- It carries a vibration motor in the trough of a 2.5 m compacting plate, and passes the shaking into the plate.
- The trough is an aluminium extrusion, 211 mm wide between its upright 4 mm walls. Width varies a little from bar to bar. Datum: the front wall's inner face and the trough's floor.
- Each wall has two 9 mm holes, 97 mm above the floor and 60 mm each side of the motor's middle.
- The motor's feet need a flat seat 118 mm above the floor. They take four M8 bolts at 136 × 90 mm, the 136 mm across the trough, centred 108 mm from the front wall.
- The motor weighs 6.4 kg and shakes with 2 kN at 3,000 rpm, for years. Its shaft lies along the trough, 103 mm above the seat, and the force turns with it.
- Cement slurry, hosing.
- 300 a year.

Fatigue sets the thickness. The bolt rows lie 40 and 35 mm from the walls, so 2 kN straight up or down bends the seat with about 39 N m at the front row. The pad is 156 mm long, less two 9 mm holes. At 5 mm thick that gives 39,000 / 575 = 68 MPa; at 4 mm it would be 106 MPa, close to the endurance limit of 5052 even before the sideways shaking is added. Sideways, the 2 kN acts 103 mm above the seat and rocks it: 2,000 × 103 / 211 = 976 N up at one wall and down at the other, which is another 39 N m at the front row. The two peaks come a quarter turn apart, so together they make 55 N m. That is 96 MPa at 5 mm, under the limit of about 117 MPa, and 150 MPa at 4 mm, well over it.

The shape is a channel with its legs down, laser-cut and folded at 7.5 mm inside radius. Its legs lie flat against the trough's walls, where the bolts clamp them. Aluminium makes no galvanic couple with the aluminium trough, but wet cement attacks it where it is bare, so it needs paint.

Neither an extrusion nor a folded channel holds its width exactly. The pad is therefore 209.5 mm wide: it seats on the front wall, and shims fill about 1.5 mm at the rear. Without them the bolts would pull the walls in and leave a standing stress.

The holes are drilled after folding. It is painted, with the bolted faces left bare so that the joints don't settle. The edges of these joints must be sealed after bolting, to keep the slurry out.

CAD program (CadQuery, mm):

```python
"""Vibrator pad.

x runs from the trough's front wall to its rear wall, y along the trough from the motor's middle, z up.
The front wall's inner face lies at x = -1656, the trough's floor at z = 3.
"""

import cadquery as cq

CLEAR = {3: 3.4, 4: 4.5, 5: 5.5, 6: 6.6, 8: 9, 10: 11, 12: 12.5}
SHIM_T = 1.5
CHEEK_FOOT_Z = 165
MOUNT_H = 40
CHEEK_FOOT_T = 4
PLATE_T = 4
PLATE_FRONT = -1660
PLATE_REAR = -1441
BRIDGE_Z = CHEEK_FOOT_Z - CHEEK_FOOT_T - MOUNT_H
PAD_T = 5
LIGHT_BEND = 7.5
BRIDGE_BOLT_Z = 100
PAD_BOLT_Y = 60
VIBRATOR_AT = (-1548, 224)
VIBRATOR_FEET = (136, 90)

PLATE_INSIDE = (PLATE_FRONT + PLATE_T, PLATE_REAR - PLATE_T)
t = PAD_T
bolt_y = PAD_BOLT_Y

a, b, low = PLATE_INSIDE[0], PLATE_INSIDE[1] - SHIM_T, BRIDGE_BOLT_Z - 16
width = 2 * bolt_y + 36

inside = (
    cq.Workplane("XY", origin=(a + t, 0, low))
    .box(b - a - 2 * t, width, BRIDGE_Z - t - low, centered=(False, True, False))
    .edges("|Y and >Z")
    .fillet(LIGHT_BEND)
)
bridge = (
    cq.Workplane("XY", origin=(a, 0, low))
    .box(b - a, width, BRIDGE_Z - low, centered=(False, True, False))
    .edges("|Y and >Z")
    .fillet(LIGHT_BEND + t)
    .cut(inside)
)
bridge = (
    bridge.copyWorkplane(cq.Workplane("YZ", origin=(b, 0, BRIDGE_BOLT_Z)))
    .rarray(2 * bolt_y, 1, 2, 1)
    .hole(CLEAR[8])
)
bridge = (
    bridge.copyWorkplane(cq.Workplane("XY", origin=(VIBRATOR_AT[0], 0, BRIDGE_Z)))
    .rarray(*VIBRATOR_FEET, 2, 2)
    .hole(CLEAR[8])
)

result = bridge
```
